Two removable spears slide under a round bale and lift it. This part is the shaft of one. Distances are rearward from the back of the leg that carries it.
- It mounts on a round stub, 50 mm across, which ends at 235 mm. A gusset on top of the stub occupies the first 55 mm, plus its weld.
- One level M10 cross bolt at 135 mm secures it.
- A pointed tip, 40 mm long, is welded into the far end by a spigot 50.5 mm across and 8 mm long. The tip must end at 800 mm.
- The bale presses with up to 3.75 kN at 600 mm, slanting down and outward.
- The buyer fits it by hand, over painted surfaces.
- The shaft must slide under a bale lying on the ground, so it should be slim.
- 1,000 a year.

The stub goes inside, so the bore has to clear 50 mm plus paint and the tolerance of raw tube. Round tube of 60 × 4 has a 52 mm bore: 2 mm of play with no machining, and the tip's spigot still centres in it.

Bending is worst where the stub ends. There 3.75 kN × 365 mm over 9.2 cm³ gives 148 MPa, and S355 yields at 355.

The tube starts 70 mm behind the leg, clear of the gusset and its weld, and overlaps the stub by 165 mm. With the tip's 40 mm, a length of 690 mm brings the point to 800 mm.

An 11 mm hole is drilled through both walls, 65 mm from the open end. The bolt only keeps the spear from sliding off or turning; the overlap carries the bale.

The tube is sawn square and drilled, and powder-coated red after the tip is welded in.

CAD program (CadQuery, mm):

```python
"""Spear tube. x runs rearward from its open end, which lies 70 mm behind the back of the leg."""

import cadquery as cq

M10_HOLE = 11
SPEAR_D, SPEAR_WALL, SPEAR_L, SPEAR_GAP = 60, 4, 690, 70
SPEAR_BOLT = 135  # from the back of the leg
d = SPEAR_D
wall = SPEAR_WALL
length = SPEAR_L

tube = cq.Workplane("YZ").circle(d / 2).circle(d / 2 - wall).extrude(length)

hole = (
    cq.Workplane("XZ", origin=(SPEAR_BOLT - SPEAR_GAP, 0, 0))
    .circle(M10_HOLE / 2)
    .extrude(d, both=True)
)

result = tube.cut(hole)
```
